This part carries the rear ends of a belt drive and lies against a flat back plate, 150 a year. Positions are (across, up) from the module's centre, depths from the back plate. Four 22 × 6 mm bearings sit 2 to 8 mm ahead at (±97.5, 16) and (±97.5, -45), each loaded with up to 300 N. Four 14 mm spacers, turned 0.03 mm oversize to press in and drawn up by M4 screws from behind, start 4.5 mm ahead at (±45, -13) and (±45, 23). The back plate has M5 threads at (±151, -48, -6 and 36) and 5 mm dowels at (±144, -70). A guard in front has M4 threads at (±138, -54), (±138, 10) and (±45, 56.5). All the M4 screws have button heads, 7.6 mm wide and 2.2 mm high. M5 sensors pass at (±138, -39) and (-58, 56.5). A tensioner 20 mm wide slides up the middle from below, its axle ending 5 mm ahead. A ledge lies at -76.

Belt alignment depends on the bearing seats, spacers and dowels agreeing, so they should all be cut in one clamping. I mill the part from aluminium tooling plate, 312 × 137.5 × 8 mm.

Each bearing seat is 22.01 mm wide and 6 mm deep, with a 19 mm bore behind it. The remaining 2 mm lip stops the outer ring, and the ring can slide in when the unit is closed. At 300 N the seat sees 300 / (22 × 6) = 2.3 MPa.

The spacer seats are 3.5 mm deep. Screw heads for spacers and guard sink 2.5 mm into the rear face, so the plate lies flat on the back plate. One dowel has a round hole and the other a slot, which avoids a fight between two fixed distances.

A groove 20.5 mm wide and 3.5 mm deep, open at the lower edge, guides the tensioner and clears its axle by 0.5 mm. The lower edge stops 0.5 mm above the ledge.

CAD program (FreeCAD, mm):

```python
"""Inner plate."""

import FreeCAD as App
import Part
from FreeCAD import Vector

LEAD_IN = 0.5
CLEAR = {3: 3.4, 4: 4.5, 5: 5.5, 6: 6.6, 8: 9}
COUNTERBORE = {4: 8, 5: 10, 6: 11, 8: 15}
DOWEL_D = 5
DOWEL_SLOT = (6.5, 5.02)
BACK_BOTTOM = -76
PULLEY_X, UPPER_V, LOWER_V = 97.5, 16, -45
PULLEYS = [(PULLEY_X, UPPER_V), (-PULLEY_X, UPPER_V), (-PULLEY_X, LOWER_V), (PULLEY_X, LOWER_V)]
BEARINGS = {"6000": (10, 15.1, 26, 8), "6900": (10, 13.8, 22, 6), "6800": (10, 12.9, 19, 5)}  # bore, inner ring, outside, width
HOUSING = {number: round(sizes[2] + 0.01, 2) for number, sizes in BEARINGS.items()}  # middle of H7: an outer ring that stands still slides in
INNER_W, INNER_TOP, INNER_BOTTOM, INNER_T, INNER_BORE = 312, 62, BACK_BOTTOM + 0.5, 8, 19
INNER_DOWELS = [(x, -70) for x in (-144, 144)]
STRIP_X = 151
STRIP_V = -6
STRIP_HOLES = (-42, 0, 42)
STRIP_SCREWS = [(x, STRIP_V + v) for x in (-STRIP_X, STRIP_X) for v in STRIP_HOLES]
GUARD_R = 35.5
GUARD_W = 10
GUARD_MID = GUARD_R + GUARD_W / 2
GUARD_SCREWS = [(s * x, v) for s in (-1, 1) for x, v in ((PULLEY_X + GUARD_MID, -54), (PULLEY_X + GUARD_MID, 10), (45, UPPER_V + GUARD_MID))]
INNER_SINK = 2.5
SPACERS = [(x, v) for x in (-45, 45) for v in (-13, 23)]
SPACER_D = 14
SPACER_ROOT = 3.5
YOKE_GROOVE_W = 20.5
YOKE_GROOVE_DEPTH = 3.5
YOKE_GROOVE_TOP = -3
PIN_LOW = -39
HOME_X = -58
SENSORS = [(-PULLEY_X - GUARD_MID, PIN_LOW), (HOME_X, UPPER_V + GUARD_MID), (PULLEY_X + GUARD_MID, PIN_LOW)]  # left end, home, right end


def on_top(z, points):
    """Places on an upper face, each with the direction into the material."""
    return [(Vector(x, y, z), Vector(0, 0, -1)) for x, y in points]


def on_bottom(z, points):
    """Places on a lower face, each with the direction into the material."""
    return [(Vector(x, y, z), Vector(0, 0, 1)) for x, y in points]


def bore(shape, places, d, depth):
    return shape.cut([Part.makeCylinder(d / 2, depth, point, inward) for point, inward in places])


def seat(shape, places, d, depth):
    """A bored or reamed hole with a lead-in."""
    shape = bore(shape, places, d, depth)
    return shape.cut([Part.makeCone(d / 2 + LEAD_IN, d / 2, LEAD_IN, point, inward) for point, inward in places])


def counterbored(shape, places, size, sink, through):
    shape = bore(shape, places, CLEAR[size], through)
    return bore(shape, places, COUNTERBORE[size], sink)


def slot_face(length, width):
    """A slot along x, centred on the origin."""
    r = width / 2
    x = length / 2 - r
    curves = [
        Part.LineSegment(Vector(-x, -r, 0), Vector(x, -r, 0)),
        Part.Arc(Vector(x, -r, 0), Vector(x + r, 0, 0), Vector(x, r, 0)),
        Part.LineSegment(Vector(x, r, 0), Vector(-x, r, 0)),
        Part.Arc(Vector(-x, r, 0), Vector(-x - r, 0, 0), Vector(-x, -r, 0)),
    ]
    return Part.Face(Part.Wire([curve.toShape() for curve in curves]))


def inner_dowel_slot():
    return slot_face(*DOWEL_SLOT).translated(Vector(*INNER_DOWELS[1], 0))


def yoke_groove():
    """Open at the lower edge: it guides the tensioner as it slides up from below."""
    bottom = INNER_BOTTOM - YOKE_GROOVE_W / 2 - 1
    groove = slot_face(YOKE_GROOVE_TOP - bottom, YOKE_GROOVE_W)
    groove = groove.rotated(Vector(0, 0, 0), Vector(0, 0, 1), 90)
    return groove.translated(Vector(0, (YOKE_GROOVE_TOP + bottom) / 2, INNER_T))


part = Part.makeBox(INNER_W, INNER_TOP - INNER_BOTTOM, INNER_T, Vector(-INNER_W / 2, INNER_BOTTOM, 0))
part = bore(part, on_top(INNER_T, PULLEYS), INNER_BORE, INNER_T)
part = seat(part, on_top(INNER_T, PULLEYS), HOUSING["6900"], BEARINGS["6900"][3])
part = seat(part, on_top(INNER_T, SPACERS), SPACER_D, SPACER_ROOT)
part = part.cut(yoke_groove().extrude(Vector(0, 0, -YOKE_GROOVE_DEPTH)))
part = seat(part, on_top(INNER_T, INNER_DOWELS[:1]), DOWEL_D, INNER_T)
part = part.cut(inner_dowel_slot().extrude(Vector(0, 0, INNER_T)))
part = bore(part, on_top(INNER_T, STRIP_SCREWS + SENSORS), CLEAR[5], INNER_T)
part = counterbored(part, on_bottom(0, SPACERS + GUARD_SCREWS), 4, INNER_SINK, INNER_T)

result = part
Part.show(result)
```
